This ring joins the diaphragm of a motorcycle horn to its housing for good. Sizes are from the horn's axis and the front face of the diaphragm's rim.

- Holds a stack 68.6 mm across: diaphragm 0.35 mm, paper gasket 0.36 mm when squeezed, housing flange 1.0 mm.
- That gasket is the middle one of nine grades, about 0.18 to 0.54 mm when squeezed. Each horn gets the grade that sets its air gap.
- Centres the three on each other.
- Leaves the diaphragm free inside 62 mm diameter and grips it from there outward.
- Goes on from the rear, over a 55.5 mm cup. The flange's rear face is flat outside 59.5 mm.
- A 60 mm disc vibrates in front. Its back comes within 0.75 mm of the rim's front face.
- The diaphragm pulls with up to 60 N, about 450 times a second.
- Outside diameter at most 80 mm.
- Must keep the gasket squeezed through spray and road dirt.
- 500,000 a year.

The ring has to slip on open and then close over three thin layers, so it needs soft, thin sheet. I use 0.5 mm galvanised DX51D, drawn to an L section and e-coated. The second lip is rolled shut after fitting.

The wall is 69 mm inside, which leaves 0.2 mm all round the 68.6 mm stack and centres it. Outside it measures 70 mm. The front lip runs in to 62 mm and so sets the diaphragm's free diameter. That bore also clears the 60 mm disc by 1 mm all round. The back lip stops at 65 mm. It overlaps the flange by 1.8 mm and still passes the cup.

The closed grip is 1.71 mm, the sum of the three layers with the middle gasket. Over the nine grades it runs from 1.53 to 1.89 mm, so the lip is rolled down to a set force, not to a set height, which would leave the thin gaskets loose. With the thinnest, 0.18 mm of the wall goes into the front lip, which still clears the disc by 0.8 mm. Spread round the front lip, 60 N is about 0.3 N per millimetre, and at a 3.5 mm lever that bends 0.5 mm sheet to about 26 MPa. Corners are 0.9 mm outside and 0.4 mm inside, so the thickness stays even round the bend.

The part in CadQuery (millimetres):

```python
"""Crimp ring."""

import cadquery as cq

WALL = 1
RIM_D, RING_BORE, RING_R = 70, 65, 0.9
RING_T = 0.5
RING_FRONT_BORE = 62
GASKET_SQUEEZED = 0.36
DIAPHRAGM_T = 0.35
DISH_H = 0.8
DISC_T = 0.8
CROWN_H = 2.3
DISC_SPACER_T = 2
HUB_Z = CROWN_H + DISC_T + DISC_SPACER_T + DIAPHRAGM_T
DIAPHRAGM_Z = HUB_Z - DIAPHRAGM_T - DISH_H
FLANGE_Z = DIAPHRAGM_Z + DIAPHRAGM_T + GASKET_SQUEEZED
RING_GRIP = FLANGE_Z + WALL - DIAPHRAGM_Z

front, back, out, inner_r = RING_FRONT_BORE / 2, RING_BORE / 2, RIM_D / 2, RING_R - RING_T
ring = (
    cq.Workplane("XZ")
    .polyline([
        (front, -RING_T), (out, -RING_T), (out, RING_GRIP + RING_T), (back, RING_GRIP + RING_T),
        (back, RING_GRIP), (out - RING_T, RING_GRIP), (out - RING_T, 0), (front, 0),
    ])
    .close()
    .revolve(360, (0, 0, 0), (0, 1, 0))
)

# Circle radii, smallest first: front bore, back bore, inside of the wall, outside of the wall
ring = ring.edges("%CIRCLE").edges(cq.selectors.RadiusNthSelector(2)).fillet(inner_r)
ring = ring.edges("%CIRCLE").edges(cq.selectors.RadiusNthSelector(-1)).fillet(RING_R)

result = ring
```
